Two of these posts hold up the beam of a three-pole outdoor circuit breaker, 1500 kg in all. Above the plinth, the post starts on a folded foot's top at 75 mm and ends under a flat head plate at 1335 mm; the foot is 200 mm wide, has two 12 mm ribs under its top, 58 mm to the front and rear of the post's axis, and gussets brace the post 160 mm high at front and rear and 70 mm at the sides. For the zinc bath, the foot has a hole of 40 mm and the head one of 80 mm on the post's axis; the worst load is the pull of three lines toward front or rear, 1250 N each at 4605 mm, with 750 N each along the beam, shared by both posts; plan for 600 a year.

The lines bend each post most at its foot: 3 × 1250 N × 4.53 m / 2 = 8.5 kN·m. They may pull from front or rear, with smaller loads sideways, so I chose a closed square section that is equally stiff both ways.

Standard tube of 120 × 120 × 4 mm in S235 has a section modulus of about 67 cm³, which gives 127 MPa. Half the breaker's weight adds 7.4 kN on 1815 mm², or 4 MPa. The smaller sideways pulls and the gussets' help aren't counted.

At 120 mm the front and rear walls stand right over the foot's two ribs, so their load doesn't bend the foot's sheet.

Two square saw cuts, 1260 mm apart, are all the work on the piece itself. The ends stay open, so that zinc runs in and out through the holes in head and foot and coats the inside too. Paint follows on the finished weldment.

CAD program (FreeCAD, mm):

```python
"""Leg. Sawn square tube; z = 0 is its lower end, on the foot's top, 75 mm above the plinth."""

import FreeCAD as App
import Part
from FreeCAD import Vector

LEG_SIZE = 120
LEG_WALL = 4
FOOT_HEIGHT = 65
ANCHOR_T = 10
FOOT_TOP = ANCHOR_T + FOOT_HEIGHT
HEAD_T = 15
BEAM_Z = 1350
LEG_LENGTH = BEAM_Z - HEAD_T - FOOT_TOP


def rounded_bar(size, corner, length):
    bar = Part.makeBox(size, size, length, Vector(-size / 2, -size / 2, 0))
    upright = [e for e in bar.Edges if abs(e.CenterOfMass.z - length / 2) < 0.001]
    return bar.makeFillet(corner, upright)


inside = LEG_SIZE - 2 * LEG_WALL
leg = rounded_bar(LEG_SIZE, 2 * LEG_WALL, LEG_LENGTH)
leg = leg.cut(rounded_bar(inside, LEG_WALL, LEG_LENGTH))

result = leg
Part.show(result)
```
